- Winds the cord that bends the elbow of a soft robot arm. Four a year.
- Datum: top face of the motor plate, on the motor's axis.
- Shaft: 10 mm, standing 19 mm above the datum, with a 3 x 3 mm key from 0 to 16 mm.
- Cord: braided, 1 mm, very slippery. It comes in level on a line 12 mm to one side of the axis and 10 mm above the datum.
- Cord to wind in working travel: about 260 mm, plus 30 mm when the elbow is pulled straight by hand. Several turns must always remain, to relieve the end.
- The cord's end is a knot that sits on a loose sleeve, 3.5 mm across and 9 mm long.
- Pull 60 N; the motor is limited to about 0.72 N m.
- The plate below is fixed and must not be rubbed.

The cord's line fixes the winding circle at 24 mm, so the barrel is 23 mm across for a 1 mm cord. Then 60 N x 12 mm = 0.72 N m, just what the motor gives.

One turn takes 75.4 mm. The whole 290 mm is 3.8 turns, and nearly five more stay on when the elbow is straight. At 1.2 mm a turn, 8.6 turns need 10.3 mm. The barrel is 16 mm long, so the cord lies in one layer and the lever stays constant.

I turn the drum from aluminium bar, with 30 mm flanges 2.5 mm thick, and broach the keyway. An M4 set screw presses on the key through 5 mm of wall.

The cord leaves upward through a 1.5 mm hole in the top flange, just outside the barrel. The sleeve cannot follow it, so the knot has a firm seat and no crimp carries load.

Left sharp, two edges would cut the cord: the set screw's 4 mm hole opens in the barrel under about three turns, and the cord bends at a right angle into its hole in the flange. So the screw hole's mouth is rounded by 0.5 mm and the cord hole's lower edge by 0.3 mm, and both are polished. The cord hole stands only 0.35 mm off the barrel, which leaves no room for a larger rounding.

The part in CadQuery (millimetres):

```python
"""Drum. z = 0 is its underside, which stands 1 mm above the datum, clear of the motor plate."""

import cadquery as cq

SHAFT_D = 10
KEY_B = 3
KEY_CLEAR = 6.4
DRUM_D = 23
DRUM_FLANGE_D = 30
DRUM_H = 21
DRUM_FLANGE = 2.5
DRUM_SCREW_Z = 13
CORD_HOLE_D = 1.5
CORD_HOLE_R = 12.6
SCREW_MOUTH_R = 0.5  # rounding where the set screw's hole opens under the cord
CORD_MOUTH_R = 0.3  # rounding where the cord bends into its hole
LEAD = 0.5  # lead-in chamfer

drum = (
    cq.Workplane("YZ")  # turned, to keep the barrel's seam line out of the screw hole
    .polyline(
        [
            (0, 0),
            (DRUM_FLANGE_D / 2, 0),
            (DRUM_FLANGE_D / 2, DRUM_FLANGE),
            (DRUM_D / 2, DRUM_FLANGE),
            (DRUM_D / 2, DRUM_H - DRUM_FLANGE),
            (DRUM_FLANGE_D / 2, DRUM_H - DRUM_FLANGE),
            (DRUM_FLANGE_D / 2, DRUM_H),
            (0, DRUM_H),
        ]
    )
    .close()
    .revolve(360, (0, 0), (0, 1))
)

# Bore 10 H7 with a DIN 6885 keyway toward +x
drum = (
    drum.faces(">Z")
    .workplane(origin=(0, 0, DRUM_H))
    .hole(SHAFT_D)
    .edges(cq.selectors.RadiusNthSelector(0))
    .chamfer(LEAD)
    .cut(cq.Workplane("XY").box(KEY_CLEAR, KEY_B, DRUM_H, centered=(False, True, False)))
)

screw_hole = cq.Workplane("YZ", origin=(0, 0, DRUM_SCREW_Z)).circle(4 / 2).extrude(DRUM_FLANGE_D / 2)
cord_hole = cq.Workplane("XY", origin=(-CORD_HOLE_R, 0, DRUM_H)).circle(CORD_HOLE_D / 2).extrude(-DRUM_FLANGE)
drum = drum.cut(screw_hole).cut(cord_hole)

# The cord runs over both of these edges; they are polished
drum = drum.edges(cq.selectors.NearestToPointSelector((DRUM_D / 2, 0, DRUM_SCREW_Z))).fillet(SCREW_MOUTH_R)
drum = drum.edges(
    cq.selectors.NearestToPointSelector((-CORD_HOLE_R, 0, DRUM_H - DRUM_FLANGE))
).fillet(CORD_MOUTH_R)

result = drum
```
